Under a microscope's tube, a turning disc carries three objectives. This part joins disc to tube and keeps dust off the openings.
- Datum O: on the tube's axis, 12.2 mm below the tube's foot; x backwards, z up.
- The tube's foot has a 15 mm bore 6 mm deep, and two M1.6 countersunk screws 2.7 mm above its end, 30 degrees either side of +x.
- The disc is 39.4 mm in diameter. Its top plane passes through O, its centre is at x = -10.1, z = 2.5, and its axis leans 14 degrees, upper end backwards. It turns on an M2.5 shoulder screw, pressed up with 6.6 N.
- A spring leaf mounts on a 19 mm cylinder about the tube's axis, by M1.6 screws at z = 4.9, 34 degrees either side of +x. Round each screw it has an ear 5.4 mm across.
- With the tube raised, a sleeve of 19 mm bore and 26 mm outside comes down to z = 9.9.
- Keep 6 mm clear for light.
- 20,000 a year.

Two axes 14 degrees apart in one thin-walled piece suit a zinc die casting, finished in gloss black. The die draws along the neck and parts at the leaning rim.

A spigot, milled to 14.92 mm diameter and 5.5 mm long, enters the tube's foot, and the shoulder below it sets the height. The two lock screws have their threads in it. The neck below is just under 19 mm, so it can follow the tube into the sleeve, and it carries the leaf's threads. Each leaf screw has a spot face 6 mm across, square to the screw and 9.45 mm from the tube's axis. Without it the leaf couldn't lie flat: the hood's rounded edge would stand 0.2 mm into the lower front edge of each ear.

The hood is 39.2 mm across with a 1.7 mm wall. It covers the disc but stays 0.15 mm off it. The disc bears only on a 10.5 mm boss in the middle, where 6.6 N causes little drag to upset the detent. The boss takes the M2.5 thread, tapped square to the leaning plane. The hood slopes at 20 degrees and stays just below the sleeve.

The bore tapers from 10.4 to 9.5 mm for the core, well over the 6 mm asked.

CAD program (CadQuery, mm):

```python
"""Turret plate."""

from math import cos, radians, sin, sqrt, tan
import cadquery as cq

PITCH = {1.6: 0.35, 2: 0.4, 2.5: 0.45, 3: 0.5, 4: 0.7}
RUN_OUT = 0.6  # counterbore for the plain end of a shoulder screw's thread
STOCK = 0.4  # left on the castings for machining
TUBE_FOOT = 57
NECK_SEAT_D = 15
LOCK_Z, LOCK_ANGLE = 2.7, 30
LEAN, SEAM_Z, TURRET_E = 14, 44.8, 10.4
HOOD_D, HOOD_RIM, HOOD_H, HOOD_GAP, HOOD_WALL, HOOD_SLOPE, HOOD_BOSS = 39.2, 4.6, 6.3, 0.15, 1.7, 20, 10.5
NECK_D, NECK_BORE, SPIGOT_D, SPIGOT_L = 19, 10.4, NECK_SEAT_D - 0.08, 5.5
LEAF_Z = 4.9
LEAF_ANGLE = 34
LEAF_FACE_D, LEAF_FACE_R = 6, 9.45  # spot faces clear the hood's edge from under the leaf's ears
TURRET_SCREW_THREAD = (2.5, 4)


def polar(r, angle, centre=(0, 0)):
    return (centre[0] + r * cos(radians(angle)), centre[1] + r * sin(radians(angle)))


def turned(*profile, at=cq.Location()):
    """A solid of revolution about z from corners (r, z) or (r, z, fillet)."""
    points = [p[:2] for p in profile]
    section = cq.Sketch().polygon(points + points[:1])
    for r, z, size in (p for p in profile if len(p) > 2):
        section = section.reset().vertices(cq.selectors.NearestToPointSelector((r, z, 0))).fillet(size)
    solid = cq.Workplane("XZ").placeSketch(section.reset()).revolve(360, (0, 0, 0), (0, 1, 0))
    return cq.Workplane(obj=solid.val().moved(at))


def bore(body, at, d, depth, point=False):
    """Cuts a hole into the body along z of a location, with or without the drill's point."""
    return body.cut(turned((0, 0), (d / 2, 0), (d / 2, depth), (0, depth + 0.3 * d * point), at=at))


def tapped(body, at, d, depth):
    body = bore(body, at, d - PITCH[d], depth + 1.5 * PITCH[d] + 0.1, point=True)
    return bore(body, at, d, depth)


LOCK_WAYS = [cq.Vector(*polar(1, s * LOCK_ANGLE)) for s in (-1, 1)]
# the disc, from where the tube's axis meets the seam
DISC_AT = cq.Location((0, 0, 0), (0, 1, 0), LEAN) * cq.Location((-TURRET_E, 0, 0))
NECK_TOP = TUBE_FOOT - SEAM_Z
LEAF_WAYS = [cq.Vector(*polar(1, s * LEAF_ANGLE)) for s in (-1, 1)]
TURRET_TAP = 4.8


def turret_casting():
    """The neck stands on z; the origin is where its axis meets the seam."""
    r, slope, rim = HOOD_D / 2, tan(radians(HOOD_SLOPE)), HOOD_RIM - HOOD_GAP
    edge = (r - rim * slope, HOOD_RIM)
    drop = HOOD_H - HOOD_RIM
    dome = (edge[0] ** 2 + drop**2) / (2 * drop)  # radius of the hood's top
    middle = (edge[0] / 2, HOOD_H - dome + sqrt(dome**2 - (edge[0] / 2) ** 2))
    hood = (
        cq.Workplane("XZ")
        .moveTo(0, HOOD_GAP)
        .lineTo(r, HOOD_GAP)
        .lineTo(*edge)
        .threePointArc(middle, (0, HOOD_H))
        .close()
        .revolve(360, (0, 0, 0), (0, 1, 0))
        .edges(cq.selectors.RadiusNthSelector(0))
        .fillet(1)
    )

    # the neck flows into the hood
    plate = turned(
        (0, -2),
        (NECK_D / 2 + 2.7, -2),
        (NECK_D / 2 + 2.7, -0.6),
        (NECK_D / 2 - 0.2, 0.1, 2.5),
        (NECK_D / 2 - 0.8, 3),
        (0, 3),
        at=cq.Location((-1, 0, HOOD_H - 0.5)) * cq.Location((0, 0, 0), (0, 1, 0), LEAN + 5),
    )
    plate = plate.intersect(
        turned((0, 0), (r - 0.6, 0), (r - 0.6 - 2 * HOOD_H * slope, 2 * HOOD_H), (0, 2 * HOOD_H), at=DISC_AT)
    )
    plate = plate.union(hood.val().moved(DISC_AT))
    plate = plate.union(
        turned(
            (0, -5),
            (NECK_D / 2 + 0.08, -5),
            (NECK_D / 2 - 0.16, NECK_TOP),
            (SPIGOT_D / 2 + STOCK, NECK_TOP),
            (SPIGOT_D / 2 + 0.3, NECK_TOP + SPIGOT_L, 1),
            (0, NECK_TOP + SPIGOT_L),
        )
    )
    below = cq.Workplane("XY").box(80, 80, 20, centered=(True, True, False)).translate((0, 0, HOOD_GAP - 20))
    plate = plate.cut(below.val().moved(DISC_AT))

    inner, high = HOOD_BOSS / 2, HOOD_H - HOOD_WALL - 0.3
    plate = plate.union(turned((0, 0), (inner, 0), (inner + 2 * slope, 2), (0, 2), at=DISC_AT))
    plate = plate.cut(
        turned(
            (inner, 0),
            (r - HOOD_WALL, 0),
            (r - HOOD_WALL - (HOOD_RIM - HOOD_WALL) * slope, HOOD_RIM - HOOD_WALL, 0.6),
            (inner + high * slope, high, 0.6),
            at=DISC_AT,
        )
    )
    top = NECK_TOP + SPIGOT_L
    return plate.cut(turned((0, -2), (NECK_BORE / 2, -2), (NECK_BORE / 2 - 0.45, top), (0, top)))


def make_washer(hole, d, t):
    return turned((hole / 2, 0), (d / 2, 0), (d / 2, t), (hole / 2, t))


plate = turret_casting()
plate = plate.cut(make_washer(SPIGOT_D, NECK_D, SPIGOT_L).translate((0, 0, NECK_TOP)))
plate = tapped(plate, DISC_AT, TURRET_SCREW_THREAD[0], TURRET_TAP)
plate = bore(plate, DISC_AT, TURRET_SCREW_THREAD[0] + 0.2, HOOD_GAP + RUN_OUT, point=True)
for way in LEAF_WAYS:
    face = cq.Location(cq.Plane((0, 0, LEAF_Z), normal=way)) * cq.Location((0, 0, LEAF_FACE_R))
    plate = bore(plate, face, LEAF_FACE_D, 2)
for ways, z in ((LOCK_WAYS, NECK_TOP + LOCK_Z), (LEAF_WAYS, LEAF_Z)):
    for way in ways:
        plate = bore(plate, cq.Location(cq.Plane((0, 0, z), normal=way)), 1.6, NECK_D)

result = plate
```
